50 a year are needed of this crosspiece, which steadies the free end of a scissor lift's screw.

Measured from the screw's axis (y across, z up):
- Bearing 6004, 42 outside and 12 wide, fitted from the nut's side. Its outer ring must be free to slide in the seat. A 16 mm hexagon on the screw's end passes through to the outside.
- Side beams: inner faces at y = ±192, from z = -78 to -33, with 18 mm of their length free. M6 screws at z = -66 and -44; 5 mm dowel at z = -55.
- M12 x 1 limit switch at y = 110, z = -12.
- M6 thread at z = -32 for a lock plate, 370 N.
- A plate lies at z = -78; a 4.5 mm cable must pass over it, under the beam.

In normal use the screw puts no thrust on it. During service, a prop presses 2.4 kN against its middle.

The prop is the only real load. As a worst case, 1.2 kN at 192 mm gives 230 N m. Through the bearing seat there is 82 mm of height, less 42 for the seat and 6 for the lock plate's thread below it, 15 thick, or 1,275 mm³: about 180 MPa. Aluminium 6061-T6 yields at about 240, so it will do, and it is light and quick to mill.

The 15 mm thickness fits the 18 available. It holds a seat 13 deep, 1 mm more than the bearing, so the bearing can float. A 2 mm lip with a 36 mm hole remains behind it and lets the hexagon through.

The screw's axis is higher than the side beams, so the piece is an arch. Its feet go down between the beams for screws and dowels. Between the feet the lower edge rises to z = -52, which leaves 26 mm for the cable.

The switch and the lock plate's screw have threads through the full thickness.

The part in build123d (millimetres):

```python
"""Tail beam. Carries the lift screw's floating bearing; x = 0 is the face toward the nut, and the screw's axis lies at y = 0, z = 378."""

from build123d import *

PITCH = {3: 0.5, 4: 0.7, 5: 0.8, 6: 1, 8: 1.25, 10: 1.5, 12: 1.75}  # ISO 261 coarse
TAP_DRILL = {3: 2.5, 4: 3.3, 5: 4.2, 6: 5, 8: 6.8, 10: 8.5, 12: 10.2}
BEARINGS = {"608": (8, 12.5, 22, 7), "6004": (20, 27, 42, 12), "6005": (25, 32, 47, 12), "7205": (25, 34, 52, 15)}
LEAD_IN = 0.5
DOWEL_PRESS = 0.03
TOP_Z = 300
WRENCH_REACH = 32
PIVOT_Z = 378
OUTER_Y = 204.5
EYE_W = 25
BEAM_H = 45
FRAME_R = 12
BEAM_IN = OUTER_Y - EYE_W / 2
TAIL_T = 15
TAIL_SCREW_Z = (312, 334)
TAIL_ARCH_Z = 326
TAIL_TOP_Z = 408
TAIL_CROWN = 90
TAIL_SEAT, TAIL_LIP_D = 13, 36  # the bearing floats in it
PEG_D = 5
PEG_L = 20
TAIL_PEG_Z = 323
LIMIT_Y = 110
LIMIT_Z = 366
LIMIT_D = 12
X, Y, Z = Vector(1, 0, 0), Vector(0, 1, 0), Vector(0, 0, 1)
SIDES = (-1, 1)
DOWN = (Align.CENTER, Align.CENTER, Align.MAX)


def at(x=0, y=0, z=0, up=Z, along=None):
    """A place whose own z points along up."""
    return Location(Plane((x, y, z), x_dir=along or (Y if abs(up.X) > 0.9 else X), z_dir=up))


def hole(places, d, deep, lead=0):
    """Holes that run down from each place, with a chamfer at the mouth."""
    with Locations(*places):
        Cylinder(d / 2, deep, align=DOWN, mode=Mode.SUBTRACT)
        if lead:
            Cone(d / 2, d / 2 + lead, lead, align=DOWN, mode=Mode.SUBTRACT)


def tapped(places, d, deep):
    """Blind threads: the core is drilled three pitches deeper."""
    hole(places, d, deep)
    hole(places, TAP_DRILL[d], deep + 3 * PITCH[d])


def outline(points, plane=Plane.XY):
    """A polygon whose corners are (u, v) or (u, v, radius)."""
    with BuildSketch(plane) as shape:
        with BuildLine():
            Polyline([p[:2] for p in points], close=True)
        make_face()
        for u, v, *radius in points:
            if radius:
                fillet(shape.vertices().sort_by_distance((u, v, 0))[0], radius[0])
    return shape.sketch


def both_sides(half):
    """The corners of one half, followed by their mirror images."""
    return [*half, *((-u, *rest) for u, *rest in reversed(half))]


BEAM_TOP = TOP_Z + BEAM_H

face, foot = lambda y, z: at(0, y, z, -X), BEAM_IN - 30
with BuildPart() as beam:
    extrude(outline(both_sides([(foot - 20, TAIL_ARCH_Z, FRAME_R), (foot, TOP_Z + 2, 5), (BEAM_IN, TOP_Z + 2), (BEAM_IN, BEAM_TOP),
                                (foot + 10, BEAM_TOP, FRAME_R), (TAIL_CROWN, TAIL_TOP_Z, 30)]), Plane.YZ), TAIL_T, dir=X)
    hole([face(0, PIVOT_Z)], BEARINGS["6004"][2], TAIL_SEAT, LEAD_IN)
    hole([face(0, PIVOT_Z)], TAIL_LIP_D, TAIL_T)
    hole([face(LIMIT_Y, LIMIT_Z)], LIMIT_D, TAIL_T)
    hole([face(0, PIVOT_Z - WRENCH_REACH)], 6, TAIL_T)  # for the spindle lock
    tapped([at(TAIL_T / 2, s * BEAM_IN, z, Y * s) for s in SIDES for z in TAIL_SCREW_Z], 6, 14)
    hole([at(TAIL_T / 2, s * BEAM_IN, TAIL_PEG_Z, Y * s) for s in SIDES], PEG_D - DOWEL_PRESS, PEG_L / 2, LEAD_IN)

result = beam.part
```
